Each coil of a three-phase transformer is lowered over an upright core limb. The play between them must then be taken up on two opposite sides, so that the coil is centred and can't shift in a short circuit.

- Limb: on each of these sides a flat steel face, 80 mm wide, 99 mm from the limb's axis.
- Coil: its innermost layer is a paper tube with a bore of 220 mm, 600 mm long.
- Height free between the yokes: 620 mm.
- Order: the coil must go on freely. The play is closed afterwards, from above, before the top yoke is fitted.
- The coil's weight rests elsewhere.
- Hot oil, and the limb's alternating magnetic field.
- Three limbs a transformer, 300 transformers a year.

The play has to be open while the coil goes on and closed afterwards, which a pair of folding wedges does. One lies on the limb with its thin end up, and its twin is driven down against it. Their slopes match, so the outer faces stay parallel and press along nearly the whole tube.

Each is 40 mm wide. At that width the room between flat face and round bore is √(110² - 20²) - 99 = 9.17 mm. The first wedge, 600 mm long, tapers from 6.08 to 3.08 mm, and its twin fills the rest. With only the first in place, 3.08 mm stays free over it for lowering the coil, or 2.58 mm in a room 0.5 mm narrower. The limb's own corners are closer: those of its widest packet reach √(105² + 23²) = 107.5 mm from the axis and leave 2.5 mm. A 60 mm wedge would have only 6.8 mm for the pair, and thin ends of 1.9 mm.

The taper of 3 mm in 600 is 1 in 200, far below the friction angle, so the pair doesn't slide back. Densified wood stands hot oil and carries no eddy currents beside the limb. It is sawn from strip and tapered on the router.

Core stack and tube scatter, though, and a pair of fixed length fits only a room of just 9.17 mm. At 1 in 200, a room 0.5 mm wider lets the driven wedge sink 100 mm before it grips, far more than there is below the tube, so the coil stays loose. In one 0.5 mm narrower it sticks 100 mm too high. Both wedges are therefore sawn from blanks of one shape, 800 mm long and 2.58 to 6.58 mm thick. The first loses 100 mm at each end. The second is cut to its place: with the coil on and centred, the gap over the first wedge's thin end is measured at the wedge's long edges, where the round bore is closest, and the blank's thin end is sawn off where it is 2.9 mm thinner than that gap. Driven in, it then grips 20 mm above the tube's lower end. A gap measured 0.1 mm wrong shifts this by 20 mm, which still keeps it off the yoke. What stands proud at the top is sawn off. This covers 9.17 ± 0.5 mm.

The model, in CadQuery, is of the blank:

```python
"""Limb wedge, as the blank from which each of a folding pair is sawn: the first lies on the limb, thin end up, and the second is driven in once the coil is on.

x = 0 is the limb's flat face, 99 mm from its axis; z = 0 is half the tube's height.
"""

import math
import cadquery as cq

STEPS = ((210, 46), (195, 90), (180, 116), (160, 142), (135, 166), (110, 184), (80, 198))  # strip's width, stack over it
STACK = STEPS[-1][1]
TUBE_R = 110
LV_H = 560
RING_T = 20
WEDGE_W, WEDGE_TAPER, WEDGE_SPARE = 40, 3, 100  # taper over the tube's height; spare length at each end, for sawing to the measured room
WEDGE_ROOM = math.sqrt(TUBE_R**2 - (WEDGE_W / 2) ** 2) - STACK / 2  # a pair of wedges fills it
COIL_H = LV_H + 2 * RING_T
WEDGE_L = COIL_H + 2 * WEDGE_SPARE
BOTH = (1, -1)

thick, thin = ((WEDGE_ROOM + s * WEDGE_TAPER * WEDGE_L / COIL_H) / 2 for s in BOTH)
wedge = (
    cq.Workplane("XZ")
    .polyline([(0, -WEDGE_L / 2), (thick, -WEDGE_L / 2), (thin, WEDGE_L / 2), (0, WEDGE_L / 2)])
    .close()
    .extrude(WEDGE_W / 2, both=True)
)

result = wedge
```
